- Guides a toy airplane's propeller shaft and takes the pull of its rubber motor. It must pull out of the nose by hand, without tools.
- Datum: centre of the hole in the nose cowl's flat front face; x forward.
- Cowl hole: 9 mm across, widening to 9.1 mm, and 6 mm deep. A key 3.2 mm wide stands 1 mm into it on the left.
- Shaft: 1 mm steel wire, at about 31 turns a second. Its line passes through x 1.5 on the axis and points 4° down and 2° left.
- A washer of 1.1 × 3.2 × 0.3 mm turns against the front, with its rear face at x 5.5. The propeller's spinner, 11.2 mm across, begins at x 7.5.
- Load: 6 N rearward.
- 100,000 a year.

The pull seats the bearing, so its catch only has to hold when the rubber is slack. I use a plug, 8.9 mm across, split into four springy fingers. Their bead is 9.8 mm across and ramped both ways, so it clicks in behind the hole and pulls out again. One slit is 3.4 mm wide and takes the key, so the shaft line can't be turned the wrong way. A flange of 12.5 × 1.5 mm passes the 6 N to the cowl's face.

Acetal runs well on steel and makes good springs. The piece is moulded, and the 1.1 mm bore is then drilled in a jig, which sets the slanted line. The bore is 11.2 mm long, so 0.1 mm of play lets the shaft lean by only 0.5°.

A tapered snout, 4 mm long, carries the washer clear of the flange and leaves room behind the spinner.

The model, in FreeCAD:

```python
"""Nose bearing. The origin is on the cowl hole's axis, 20.5 mm behind the cowl's front face; x forward, y left, z up."""

import math

import FreeCAD as App
import Part
from FreeCAD import Vector

WALL = 1
DRAFT = 0.6
FACE_X = 20.5
DOWN_THRUST, LEFT_THRUST = 4, 2  # against the zoom, and the left-handed propeller's roll to the right
BORE = 1.1
PLAY = 0.2
FLANGE_D, FLANGE, SNOUT_D, SNOUT_X, DISH_D, DISH = 12.5, 1.5, 4, 26, 10.5, 0.2
PLUG_D, PLUG, PLUG_END, TUBE_D, TUBE_END, SLIT, KEY = 9, 6, 12.3, 3.6, 14.8, 2.5, 3.4
BARB = 0.4
WASHER_D = 3.2
THRUST = App.Placement(
    Vector(0, 0, 0),
    App.Rotation(Vector(0, 1, 0), DOWN_THRUST) * App.Rotation(Vector(0, 0, 1), LEFT_THRUST),
    Vector(FACE_X + FLANGE, 0, 0),
)


def drafted_slot(width, height, y=0):
    """A slot from the flange backwards, width along z and height along y, that widens by the draft"""
    wires = []
    for depth in (0, 25):
        spread = depth * math.tan(math.radians(DRAFT))
        x, dy, dz = FACE_X - depth, height / 2 + spread, width / 2 + spread
        wires.append(
            Part.makePolygon(
                [
                    Vector(x, y - dy, -dz),
                    Vector(x, y + dy, -dz),
                    Vector(x, y + dy, dz),
                    Vector(x, y - dy, dz),
                    Vector(x, y - dy, -dz),
                ]
            )
        )
    return Part.makeLoft(wires, True, True)


def plug_hollow():
    """The groove round the bearing's shaft tube, and the slits that part its plug into four fingers; the wide one takes the key"""
    back = Vector(-1, 0, 0)
    reach = PLUG_D / 2 + 1
    radius = PLUG_D / 2 - WALL
    groove = Part.makeCone(
        radius, radius + 25 * math.tan(math.radians(DRAFT)), 25, Vector(FACE_X, 0, 0), back
    )
    hollow = groove.multiFuse(
        [
            drafted_slot(SLIT, PLUG_D + 2),
            drafted_slot(PLUG_D + 2, SLIT),
            drafted_slot(KEY, reach, reach / 2),
        ]
    ).removeSplitter()
    middle = THRUST.multVec(Vector((FACE_X + TUBE_END) / 2, 0, 0))
    length = FACE_X - TUBE_END
    tube = Part.makeCone(
        TUBE_D / 2,
        TUBE_D / 2 - length * math.tan(math.radians(1)),
        length,
        Vector(FACE_X, middle.y, middle.z),
        back,
    )
    return hollow.cut(tube)


drilled = True

plug, front, catch = (PLUG_D - PLAY / 2) / 2, FACE_X + FLANGE, FACE_X - PLUG

# the fingers' bead is ramped both ways: the plug clicks in, and pulls out by hand
# a raised rim stands round the flange's face
face_side = Part.makePolygon(
    [
        Vector(PLUG_END, 0, 0),
        Vector(front - DISH, 0, 0),
        Vector(front - DISH, DISH_D / 2 - DISH * math.tan(math.radians(60)), 0),
        Vector(front, DISH_D / 2, 0),
        Vector(front, FLANGE_D / 2 - 0.7, 0),
    ]
)
bend = 0.7 * math.sqrt(0.5)
corner = Part.Arc(
    Vector(front, FLANGE_D / 2 - 0.7, 0),
    Vector(front - 0.7 + bend, FLANGE_D / 2 - 0.7 + bend, 0),
    Vector(front - 0.7, FLANGE_D / 2, 0),
).toShape()
plug_side = Part.makePolygon(
    [
        Vector(front - 0.7, FLANGE_D / 2, 0),
        Vector(FACE_X, FLANGE_D / 2, 0),
        Vector(FACE_X, plug, 0),
        Vector(catch, plug, 0),
        Vector(catch - 0.9, PLUG_D / 2 + BARB, 0),
        Vector(catch - 1.1, PLUG_D / 2 + BARB, 0),
        Vector(PLUG_END, plug, 0),
        Vector(PLUG_END, 0, 0),
    ]
)
profile = Part.Face(Part.Wire(face_side.Edges + [corner] + plug_side.Edges))
bearing = profile.revolve(Vector(0, 0, 0), Vector(1, 0, 0), 360)

length = SNOUT_X - front + 0.5
cone = Part.makeCone(
    SNOUT_D / 2, WASHER_D / 2, length, Vector(SNOUT_X - length, 0, 0), Vector(1, 0, 0)
)
cone.Placement = THRUST
bearing = bearing.fuse(cone).removeSplitter()

# the snout's root and tip
edges = [
    edge
    for edge in bearing.Edges
    if edge.BoundBox.XMin > FACE_X
    and max(edge.BoundBox.YMax, edge.BoundBox.ZMax) < SNOUT_D
    and min(edge.BoundBox.YMin, edge.BoundBox.ZMin) > -SNOUT_D
    and not isinstance(edge.Curve, (Part.Line, Part.LineSegment))
]
bearing = bearing.makeFillet(0.5, edges)

bearing = bearing.cut(plug_hollow())
if drilled:
    bore = Part.makeCylinder(BORE / 2, 2 * SNOUT_X, Vector(0, 0, 0), Vector(1, 0, 0))
    bore.Placement = THRUST
    bearing = bearing.cut(bore)

result = bearing.removeSplitter()
Part.show(result)
```
